This insulating module carries the live parts at the top of a 120/240 V, 100 A load center.

Datum: panel centre line (x), top stab (y up), face of the steel back (z forward).

- Two buses, 240 V apart, 2.5 mm thick, undersides at z 13. Each runs from x 17 to 40.5 on its side and ends at y 28.8. Their fingers cross the centre line in turn, left at y 0, right at y -25.4. They have 8 x 18 mm windows at (-28.5, 0) and (28.5, -21.2) for fastening, and 4.5 mm locating holes at (-28.5, -18.2) and (28.5, -4.2).
- Branch breakers in both rows, each side: seat at z 26, heels held down at x ±70, z 31.
- Main breaker: rests at z 18.5, centred on y 55.5; one M4 screw into the back at y 81.3 holds it and this module. Its thread is in a collar, 5.5 mm across, that stands 1.4 mm off the steel.
- Neutral strap, 19 x 2.5 mm, crosses behind at y 16.8, z 8 to 10.5. On the right it runs out to x 129.5, with the bonding screw at x 120. Neutral bars (12.7 wide, x ±100.3) and rails (2.5 thick, x ±55.3) stand on z 10.5. Copper feet, 14 wide, join the rails to the strap at y 20.3 and reach x ±75.5. The neutral lug overhangs the top end of the right bar, out to y 41.8, with its underside at z 24.1.
- The next module starts at y -38.2; the insulation must not stop there.
- Mould limit 300 mm; 100,000 a year.

Live metal rests on this part, so it is flame-retardant polycarbonate, injection moulded. A 2.5 mm deck sits with its face at z 13, on a skirt and 1.8 mm ribs that reach the steel. Channels in it take the bars and rails; the neutral strap passes beneath it, through a gap in the ribs.

A 2 mm rib winds between the two buses up to z 26, where the branch breakers stand on it. The deck is sunk 1 mm beneath the bus edges, which lengthens the path over the surface. At the lower seam the rib continues as a blade that reaches 13 mm into a fork on the next module. Two side tongues, 11 mm long, line the modules up.

Sprung catches rise through the bus windows, so the buses need no screws. Four hooks hold the breaker heels. Under every hook and barb the deck is open, so tool steel can come up from behind and no slides are needed.

The main breaker stands on ribs and on a boss round its screw.

CAD program (build123d, mm):

```python
"""Head base, cut from a drawing of the whole base, which has three modules.

y starts at the panel's lower end, 386.7 below the top stab; z starts at the rear of the steel back, 1.5 behind its face.
"""

from functools import cache
from math import radians, tan
from build123d import *

SIDES = LEFT, RIGHT = -1, 1
DRAFT, SHUT_OFF = 0.6, 3
WIDTH, HEIGHT, DEPTH, SHEET = 362, 610, 98, 1.5
WALL, RIB, DECK = 2.5, 1.8, 14.5  # the deck keeps the buses 13 mm off the steel
UNDER = DECK - WALL
BASE_X, BASE_FOOT, SEAMS, SEAM_GAP, TONGUE = 118.5, 95, (197, 348.5), 0.3, (3, 11)
LAP, LAPS = (5.2, 13), dict(zip(SEAMS, (200, 352.4)))  # at each seam a blade of the barrier reaches into a fork of the next module
TROUGH, TROUGHS = 1, [(0, 21), (35, 41.5)]  # the deck is sunk under the buses' edges, against creepage
STAB_PAD = (-7, 7, 2, 7)  # carries each stab in the trough
POST_X = {LEFT: BASE_X, RIGHT: 129}  # the right corner posts stand on ears
BASE_OUTLINE = [(-BASE_X, BASE_FOOT, 4), (POST_X[RIGHT], BASE_FOOT, 4), (POST_X[RIGHT], 106, 2), (BASE_X, 106), (BASE_X, 422), (POST_X[RIGHT], 422, 4),
                (POST_X[RIGHT], 442, 4), (62.5, 442, 1), (62.5, 473), (30.5, 473), (11, 486.5), (-22.5, 486.5), (-42, 473), (-62.5, 473),
                (-62.5, 442, 1), (-BASE_X, 442, 4)]
POSTS = [(78, [(-12, 423.5), (-1.5, 423.5, 2), (-1.5, 440.5, 2), (-12, 440.5)], 2.8), (66, [(-12, 433), (-1.5, 433)], 2.4),  # top, centre line, wall
         (34, [(-9.5, 96.5), (-1.5, 96.5, 2), (-1.5, 104)], 2.6)]
POST_TAPER = [(-11.5, DECK), (1, DECK), (1, DEPTH), (-5, DEPTH)]
BASE_SCREWS, WELL, WELL_FLOOR = [(0, 99.6), (0, 276.5)], 9, 6
HOLD_DOWN = (0, 468)  # the top screw holds the main breaker too
UNDER_RIBS = (20, 45, 80)
PITCH = 25.4
ROWS = [386.7 - PITCH * i for i in range(12)]
SEAT = DECK + 13  # the branch breakers stand on the barrier and on a rib beside the hooks
HOOK_X, HOOK, HOOK_LEDGE = 70, (9, 14), SEAT + 5  # heel hooks for one-inch plug-on breakers
DECK_HOLE, DECK_HOLES = 3.5, [(s * 65.3, y - PITCH / 2) for s in SIDES for y in ROWS[:1] + ROWS[2:7] + ROWS[8:11]]
STAR, STARS = 9, [(s * 84, 400.5) for s in SIDES]
CHANNEL_X, CHANNEL_Y = (89.5, 110), (98, 416)
BARRIER, BARRIER_X, BOSS, BOSS_X, BOSS_DROP = 2, 13.8, (5.6, 3), 7, 6.5
BARRIER_TURN = [(-BOSS_X, -BOSS_DROP), (-BARRIER_X, -13, 2), (-BARRIER_X, -32.8, 8), (BARRIER_X, -32.8, 0.5), (BARRIER_X, -52, 2),
                (BOSS_X, -2 * PITCH - BOSS_DROP)]
BARRIER_HEAD = [(-BARRIER_X, -20)] + BARRIER_TURN[2:]
BARRIER_TAIL = BARRIER_TURN[:2] + [(-BARRIER_X, -36.2, 0.5), (BARRIER_X, -36.2, 0.5), (BARRIER_X, -29)]
DECK_RIBS = [  # top and centre line, on the right; mirrored to the left
    (25.3, [(112, 434.5), (88, 434.5), (88, 417.5), (112, 417.5), (112, 425)], RIB),  # lug seat
    (25.3, [(100.3, 417.5), (100.3, 434.5)], RIB), (25.3, [(88, 423.5), (112, 423.5)], RIB),
    (19, [(88, 418), (48, 418), (48, 399), (52.5, 399)], RIB), (30, [(47.6, 400), (47.6, 418.9)], 2.4),  # fence round the rail's joint
    (16, [(48, 98), (48, 399)], 1.2), (16, [(50.4, 98), (50.4, 399)], 1.2),
    (SEAT, [(61.5, 396), (61.5, 95.6)], RIB), (16.5, [(61.5, 96.5), (77.5, 96.5), (77.5, 418)], RIB),  # edges of the hook row
    (17, [(77.5, 381.5), (89, 381.5)], RIB), (15.5, [(111, 382), (118, 382)], RIB), (15.5, [(114.5, 107), (114.5, 373), (111, 373)], 1.2),
    *[(16, [(110.5, y), (118, y)], RIB) for y in (129, 290, 364.5)]]
CHANNEL_RIBS = [(x0, x1, y) for x0, x1 in ((89, 93.6), (107, 110.5)) for y in (129, 290, 364.5)]  # they centre the bars
BUS_PADS = [(-2, 6.5, y + 15.8, y + 18) for y in ROWS[2:5:2]] + [(BARRIER_X, 16.3, y + 6, y + 15) for y in ROWS[6::4]]
HOOD, HOOD_TOP = [(-21, 473.5), (-21, 485, 1), (9.5, 485, 1), (9.5, 473.5)], 30
HOOD_LIP, SEAT_RIBS, SEAT_EDGE = 479.5, [(-53, 21), (53, 21)], 417.5  # ribs under the main breaker: x, half length
CATCH_ROWS, BAR_CATCHES = (0, 1, 2, 3, 6, 7, 10, 11), (166, 260, 325)
BARB, BARB_SPAN, CATCH_HIGH, CATCH_DEEP, CATCH_ROOT, CATCH_PLAY = 0.8, (3.2, 7), 1.8, 5, (-8.4, -6.2), 0.2
LEDGE_X, LEDGE_TOP, LEDGES = (9, 10.9), 20.5, [(-SIDES[i % 2], y + 4.5, y + 9.5) for i, y in enumerate(ROWS) if i]  # the bus fingers hook under these
BUS = 2.5
BUS_TOP = 415.5
WINDOW, WINDOW_X, WINDOW_RISE = (8, 18), 28.5, {LEFT: 0, RIGHT: 4.2}
PEG, PEG_Y = 4.5, {LEFT: 368.5, RIGHT: 382.5}
BAR_X = 100.3
STRAP_Y = 403.5
STRAP_WIDE = 19
BAR_WIDE = 12.7
GROOVE = (1.2, 2.9)
M4_HOLE = 4.5
COLLAR_ROOM = (6.2, 2)
RAIL = 2.5
RAIL_X = 55.3
RAIL_RIB = 18.5
RAIL_SLOT = 2.7
RAIL_CATCH, RAIL_NOTCH, RAIL_TOE = 273, (7.5, 23.5), (98, 18.5)
FOOT_Y = 407
FOOT_WIDE = 14
FOOT_END = 75.5
BREAKER_Y = 442.2
CASE_Y = (3, 56)
CUT = Mode.SUBTRACT


def outline(points):
    """A polygon; a third number rounds that corner."""
    with BuildSketch() as sketch:
        Polygon(*[p[:2] for p in points], align=None)
        for x, y, r in (p for p in points if p[2:] and p[2]):
            fillet(sketch.vertices().sort_by_distance((x, y, 0))[0], r)
    face = sketch.face()
    return face if face.normal_at().Z > 0 else -face


def oblong(x0, x1, y0, y1, r=0):
    return outline([(x0, y0, r), (x1, y0, r), (x1, y1, r), (x0, y1, r)])


def disc(at, d):
    return Pos(*at) * Face(Wire.make_circle(d / 2))


def band(path, thick):
    """The section of a bent sheet or rib along its centre line; a third number is the inside radius."""
    points, left, right = [Vector(p[:2]) for p in path], [], []
    ways = [(b - a).normalized() for a, b in zip(points, points[1:])]
    for p, corner, u, v in zip(points, path, ways[:1] + ways, ways + ways[-1:]):
        mitre = (u + v).rotate(Axis.Z, 90) * thick / 2 / (1 + u.dot(v))
        for edge, s in ((left, 1), (right, -1)):
            edge.append((*tuple(p + mitre * s)[:2], *[r if s * u.cross(v).Z > 0 else r + thick for r in corner[2:]]))
    return outline(right + left[::-1])


def prism(face, start, end, draft=0, plane=Plane.XY):
    """The face extruded from start to end along the plane's normal; draft narrows it toward the end."""
    solid = Solid.extrude(face, (0, 0, abs(end - start)))
    if draft:
        solid = solid.draft(solid.faces().filter_by(Axis.Z, reverse=True), Plane.XY, draft)
    return plane.location * Pos(0, 0, start) * (solid if end > start else solid.mirror(Plane.XY))


def drafted(face, start, end, plane=Plane.XY):
    return prism(face, start, end, DRAFT, plane)


def along_y(face, y0, y1):
    """A section drawn in x and z, extruded along y."""
    return prism(face, -y1, -y0, plane=Plane.XZ)


def handed(points, side):
    return [(side * x, *rest) for x, *rest in points]


def catches():
    """Place, side on which the barb stands out, ledge height and root width of each sprung catch."""
    buses = [(Pos(s * (WINDOW_X - WINDOW[0] / 2), ROWS[i] + WINDOW_RISE[s]), -s, DECK + BUS + CATCH_PLAY, WINDOW[0] - 0.2)
             for i in CATCH_ROWS for s in [SIDES[i % 2]]]
    bars = [(Pos(s * BAR_X + e * BAR_WIDE / 2, y), -e, UNDER + GROOVE[0] + CATCH_PLAY, 5.5) for s in SIDES for e in SIDES for y in BAR_CATCHES]
    place, side, *sizes = buses[0]  # turned about, so that its window stays clear of the cross strap
    return [(place * Pos(0, -1) * Rot(0, 0, 180), -side, *sizes)] + buses[1:] + bars


def shaft_under(x0, x1, y0, y1, top):
    """The opening through the deck under a ledge."""
    flare = top * tan(radians(SHUT_OFF))
    return prism(oblong(min(x0, x1) - flare, max(x0, x1) + flare, y0 - flare, y1 + flare), 0, top, SHUT_OFF)


def base_shafts():
    hooks = [shaft_under(s * (HOOK_X - 5), s * (HOOK_X + 1.5), y - HOOK[1] / 2, y + HOOK[1] / 2, HOOK_LEDGE) for s in SIDES for y in ROWS]
    rails = [shaft_under(s * (RAIL_X + 0.3), s * (RAIL_X + RAIL_SLOT / 2), RAIL_CATCH - 3, RAIL_CATCH + 3, RAIL_NOTCH[1] + CATCH_PLAY) for s in SIDES]
    barbs = [place * shaft_under(-0.3 * s, (BARB + 0.4) * s, BARB_SPAN[0] - 0.2, BARB_SPAN[1] + 0.4, z) for place, s, z, _ in catches()]
    rails += [shaft_under(s * (RAIL_X - 1.45), s * (RAIL_X + 1.45), RAIL_TOE[0] - 0.5, RAIL_TOE[0] + 2.2, RAIL_TOE[1] + CATCH_PLAY) for s in SIDES]
    ledges = [shaft_under(s * (LEDGE_X[0] - 0.2), s * LEDGE_X[1], y0 - 0.2, y1 + 0.2, DECK + BUS + CATCH_PLAY) for s, y0, y1 in LEDGES]
    return hooks + rails + barbs + ledges + [shaft_under(-20, 8.5, HOOD_LIP, 483.8, HOOD_TOP - WALL)]


def base_pockets():
    """Blind holes sunk from the front; the stars end within the deck, the others below it."""
    with BuildSketch() as star:
        Circle(STAR / 2)
        with PolarLocations(STAR / 2, 4):
            Rectangle(4, 2, mode=CUT)
    return ([drafted(disc(at, WELL), SEAT, WELL_FLOOR) for at in BASE_SCREWS]
            + [drafted(disc(at, DECK_HOLE), DECK, UNDER - 3) for at in DECK_HOLES]
            + [prism(Pos(*at) * star.face(), DECK, UNDER + 1) for at in STARS])


@cache
def whole_base():
    plan = outline(BASE_OUTLINE)
    channels = [oblong(s * CHANNEL_X[0], s * CHANNEL_X[1], *CHANNEL_Y) for s in SIDES]
    channels += [oblong(s * RAIL_X - RAIL_SLOT / 2, s * RAIL_X + RAIL_SLOT / 2, RAIL_TOE[0], FOOT_Y) for s in SIDES]
    foot = (FOOT_Y - FOOT_WIDE / 2 - 0.4, FOOT_Y + FOOT_WIDE / 2 + 0.4)
    strap = (STRAP_Y - STRAP_WIDE / 2 - 0.4, STRAP_Y + STRAP_WIDE / 2 + 0.4)
    with BuildPart() as base:
        # skirt, ribs, bosses and channel floors under the deck
        add(drafted(plan, UNDER, SHEET))
        add(drafted(Face(plan.outer_wire().offset_2d(-RIB, Kind.INTERSECTION)), SHEET, UNDER), mode=CUT)
        add([drafted(band([(s * x, BASE_FOOT + 1), (s * x, 441)], RIB), UNDER, SHEET) for s in SIDES for x in UNDER_RIBS]
            + [drafted(band([(1 - BASE_X, y), (BASE_X - 1, y)], 2 * RIB + SEAM_GAP), UNDER, SHEET) for y in SEAMS]
            + [prism(oblong(s * (CHANNEL_X[0] - WALL), s * (CHANNEL_X[1] + WALL), BASE_FOOT + 1, CHANNEL_Y[1] + WALL), UNDER - WALL, UNDER) for s in SIDES]
            + [prism(oblong(s * RAIL_X - 4, s * RAIL_X + 4, BASE_FOOT + 1, STRAP_Y), UNDER - WALL, UNDER) for s in SIDES]
            + [drafted(oblong(-UNDER_RIBS[1], UNDER_RIBS[1], strap[0] - RIB, strap[0]), UNDER, SHEET)]
            + [drafted(disc(at, DECK_HOLE + 3), UNDER, UNDER - 5) for at in DECK_HOLES])
        add(drafted(oblong(-CHANNEL_X[1], BASE_X + 1, *strap), 0, UNDER), mode=CUT)
        # deck, with the channels for bars and rails, and the windows over the cross strap
        with BuildSketch(Plane.XY.offset(UNDER)):
            add(plan)
            add(channels + [oblong(s * (RAIL_X - RAIL_SLOT / 2), s * (FOOT_END + 0.5), *foot) for s in SIDES], mode=CUT)
            add([oblong(-10, 12, 406.5, 411.5), oblong(113.5, BASE_X + 1, *strap)], mode=CUT)
        extrude(amount=WALL)
        sunk = DECK - TROUGH
        add([prism(oblong(s * x0, s * x1, bus_rows(s)[-1] - TROUGH, BUS_TOP + TROUGH), sunk, DECK) for s in SIDES for x0, x1 in TROUGHS], mode=CUT)
        add([Pos(0, y) * prism(oblong(*STAB_PAD), sunk, DECK) for y in ROWS]
            + [prism(oblong(-UNDER_RIBS[0], UNDER_RIBS[0], BASE_FOOT + 1, strap[0] - 1), UNDER - TROUGH, UNDER)])
        add([drafted(band(handed(path, s), thick), DECK, top) for s in SIDES for top, path, thick in DECK_RIBS]
            + [Pos(s * POST_X[s], 0) * (drafted(band(handed(path, s), thick), DECK, top) & along_y(outline(handed(POST_TAPER, s)), 0, HEIGHT))
               for s in SIDES for top, path, thick in POSTS])
        add([drafted(band([(s * x0, y), (s * x1, y)], RIB), UNDER, DECK + 1) for s in SIDES for x0, x1, y in CHANNEL_RIBS])
        # the main breaker's platform and hood
        seat = DECK + BUS + CASE_Y[0]
        add([drafted(band([(x, BREAKER_Y - half), (x, BREAKER_Y + half)], RIB), DECK, seat) for x, half in SEAT_RIBS]
            + [drafted(band([(-24, SEAT_EDGE), (24, SEAT_EDGE)], RIB), DECK, seat), drafted(band(HOOD, 2.8), DECK, HOOD_TOP),
               prism(oblong(-20.5, 9, HOOD_LIP, 484.5), HOOD_TOP - WALL, HOOD_TOP)])
        add([drafted(disc(HOLD_DOWN, WELL + 0.5), UNDER, z) for z in (SHEET, seat)])
        add([drafted(disc(HOLD_DOWN, M4_HOLE + 0.3), z, UNDER) for z in (4, seat)] + [prism(disc(HOLD_DOWN, COLLAR_ROOM[0]), 0, 4)], mode=CUT)
        # the barrier winds between the buses
        turns = [Pos(0, y) * band(BARRIER_TURN, BARRIER) for y in ROWS[:10:2]]
        turns += [Pos(0, ROWS[0] + 2 * PITCH) * band(BARRIER_HEAD, BARRIER), Pos(0, ROWS[10]) * band(BARRIER_TAIL, BARRIER),
                  band([(BARRIER_X, SEAT_EDGE), (BARRIER_X, STRAP_Y - 0.5)], BARRIER)]
        bosses = [(s * BOSS_X, y - BOSS_DROP) for s in SIDES for y in ROWS[:4:2] + ROWS[6::2]]
        turns += [band([(-BOSS_X, y - BOSS_DROP), (BOSS_X, y - BOSS_DROP)], BARRIER) for y in ROWS[::2]] + [disc(at, BOSS[0]) for at in bosses]
        add([drafted(face, sunk, SEAT) for face in turns])
        add([drafted(oblong(*pad), sunk, LEDGE_TOP) for pad in BUS_PADS + [(s * LEDGE_X[0], s * BARRIER_X, *span) for s, *span in LEDGES]])
        add([drafted(disc(at, BOSS[1]), SEAT, DECK + 4) for at in bosses], mode=CUT)
        add([drafted(disc(at, WELL + 2.8), UNDER, z) for at in BASE_SCREWS for z in (SHEET, SEAT)])
        add([drafted(disc((s * WINDOW_X, PEG_Y[s]), PEG - 0.3), DECK, DECK + BUS + 0.5) for s in SIDES])
        # breaker hooks with their gussets; slots and catches for the rails
        hook = [drafted(oblong(-HOOK[0] / 2, HOOK[0] / 2, -HOOK[1] / 2, HOOK[1] / 2, 1), DECK, HOOK_LEDGE + 3)]
        hook += [drafted(band([(3.5, e * 5), (7.5, e * 5)], RIB), DECK, HOOK_LEDGE - 3) for e in SIDES]
        add([Pos(s * HOOK_X, y) * Rot(0, 0, 90 - 90 * s) * solid for s in SIDES for y in ROWS for solid in hook])
        add([drafted(band([(x, y0), (x, y1)], RIB), DECK, RAIL_RIB) for s in SIDES for e in SIDES for x in [s * RAIL_X + e * (RAIL_SLOT + RIB) / 2]
             for y0, y1 in ((131 if e == s else RAIL_TOE[0], RAIL_CATCH - 6), (RAIL_CATCH + 6, FOOT_Y - 9))])
        for s in SIDES:
            face, ledge = RAIL_X + RAIL / 2, RAIL_NOTCH[1] + CATCH_PLAY
            add(drafted(oblong(s * (RAIL_X - 3.5), s * (RAIL_X + 3.5), BASE_FOOT + 0.2, RAIL_TOE[0] + 2), DECK, RAIL_TOE[1] + 3.5))
            add(drafted(oblong(s * (face - 0.7), s * (face + 2.1), RAIL_CATCH - 3, RAIL_CATCH + 3), DECK, ledge + 3))
            add(along_y(outline(handed([(face - 0.8, ledge), (face + 0.5, ledge + 3), (face - 0.8, ledge + 3)], s)), RAIL_CATCH - 4, RAIL_CATCH + 4), mode=CUT)
        # each catch is a beam that stands free in a window and bends sideways
        (heel, neck), tip, beams = CATCH_ROOT, BARB_SPAN[1] + 0.2, []
        add([place * drafted(oblong(-3.9 * s, 2 * s, neck + 0.2, tip + 1.4), 0, DECK) for place, s, _, _ in catches()], mode=CUT)
        for place, s, z, root in catches():
            beam = [(-0.2, tip), (-2, tip), (-2, neck), (-root, neck), (-root, heel), (-0.2, heel)]
            barb = [(-0.5, z), (BARB, z), (BARB, z + 0.3), (-0.3, z + CATCH_HIGH), (-0.5, z + CATCH_HIGH)]
            beams += [place * drafted(outline(handed(beam, s)), UNDER, z + CATCH_HIGH), place * along_y(outline(handed(barb, s)), *BARB_SPAN)]
            beams.append(place * drafted(oblong(-2 * s, -0.2 * s, neck - 1.4, tip), UNDER, UNDER - CATCH_DEEP))
        add(beams)
        add(base_shafts() + base_pockets(), mode=CUT)
        add([drafted(band([(BARRIER_X, y + 1.5), (BARRIER_X, y - LAP[1] - RIB)], LAP[0]), UNDER, z) for y in LAPS.values() for z in (SHEET, SEAT)])
        add([drafted(band([(BARRIER_X, y), (BARRIER_X, y + LAP[1])], RIB), UNDER, SHEET) for y in LAPS.values()])  # the blade goes on under the deck
        add([prism(disc(at, d), 0, z) for at in BASE_SCREWS for d, z in ((M4_HOLE, DECK), (COLLAR_ROOM[0], SHEET + COLLAR_ROOM[1]))], mode=CUT)
    return base.part


def seam(y):
    """The line between two modules; the upper one's tongues flank the lower one, and its blade laps the barrier."""
    top, fork = LAPS.get(y, y + 1), LAP[0] / 2 + SEAM_GAP
    lap = [(BARRIER / 2, top - LAP[1]), (BARRIER / 2, top), (fork, top), (fork, y)]
    half = [(BASE_X - TONGUE[0], y), (BASE_X - TONGUE[0], y - TONGUE[1]), (WIDTH, y - TONGUE[1])]
    return handed(half, LEFT)[::-1] + [(BARRIER_X + x, v) for x, v in handed(lap, LEFT)[::-1] + lap] + half


def bus_rows(side):
    return ROWS[SIDES.index(side)::2]


low = SEAMS[1]
high = HEIGHT

field = Face(outline(seam(low) + seam(high)[::-1]).outer_wire().offset_2d(-SEAM_GAP / 2, Kind.INTERSECTION))
with BuildPart() as module:
    add([drafted(field, UNDER, z) for z in (0, POSTS[0][0])])
    add(whole_base(), mode=Mode.INTERSECT)

result = module.part
```
